- Insulates two windings of a 115 V motor from each other where one crosses over the other. There are two crossings at each end of the stator, so 16,000 pieces a year.
- Datum: the stator core's end face and axis.
- Below: the auxiliary winding's flat knee. Its top is 8 mm above the core; it spans 56° and radii of 25.5 to 38 mm.
- Above: the main winding's end turns, from 8.3 mm up, at radii of 25.5 to 33.2 mm.
- Outside: upright film strips, whose inner faces stand at a radius of 33.2 mm. Over the knee their lower edges are 8.3 mm above the core, and they leave the middle 20° of each crossing open. Behind them, from a radius of 33.5 mm, stand the auxiliary winding's upright end turns, which leave the middle 30° open.
- Inside: the stator is lowered over the rotor, so its 44 mm bore must stay free.
- The part is laid in before the main winding.
- The motor's cut-out opens at 130 °C.

Only 0.3 mm is free between the windings, so the part is a flat sheet of 0.25 mm polyester film. It insulates at that thickness, and a steel-rule die cuts it with no further forming.

It is a sector of a ring. The outer radius is 33.2 mm, where it meets the upright strips on either side of their 20° opening. The inner radius is 23 mm: this reaches 2.5 mm past the windings' inner edge, where a loose wire could otherwise bridge them, yet stays 1 mm outside the stator's bore.

The sector spans 61° over a knee of 56°. That leaves 2.5° at each side, or 1.1 mm at the windings' inner edge and 1.4 mm at the outer, in case the leaf shifts while the main coils are inserted.

A plain sector would fail in the strips' opening: for 11.6 mm it would end flush with the main winding, while the knee runs on to 38 mm, so a loose wire could bridge the two. The outer edge therefore has a tab at its middle, 26° wide and out to a radius of 35.7 mm: it reaches 2.5 mm past the main winding, tucks 3° under each strip and stays 2° clear of the upright end turns. The strips are in place first, so the leaf is lowered 3 mm nearer the axis, then slid outward until the tab lies under their edges.

CAD program (CadQuery, mm):

```python
"""Phase leaf. Film that lies on a knee, under the main bundle.

z = 0 is the leaf's underside, 8 mm above the core's end face; the z axis is the core's.
"""

import cadquery as cq

SLOT_LIP = 23
LINER_T = 0.25
PHASE_R = 33.2
KNEE_ARC = 56
PHASE_LAP = 5
TAB_R = 35.7  # the tab covers the knee in the upright strips' opening
TAB_ARC = 26

arc = KNEE_ARC + PHASE_LAP
leaf = (
    cq.Workplane("XZ")
    .moveTo(SLOT_LIP, 0)
    .lineTo(PHASE_R, 0)
    .lineTo(PHASE_R, LINER_T)
    .lineTo(SLOT_LIP, LINER_T)
    .close()
    .revolve(arc, (0, 0, 0), (0, 1, 0))
    .rotate((0, 0, 0), (0, 0, 1), 90 - arc / 2)
)

tab = (
    cq.Workplane("XZ")
    .moveTo(PHASE_R - 1, 0)  # starts inside the leaf, so that the two fuse
    .lineTo(TAB_R, 0)
    .lineTo(TAB_R, LINER_T)
    .lineTo(PHASE_R - 1, LINER_T)
    .close()
    .revolve(TAB_ARC, (0, 0, 0), (0, 1, 0))
    .rotate((0, 0, 0), (0, 0, 1), 90 - TAB_ARC / 2)
)

result = leaf.union(tab)
```
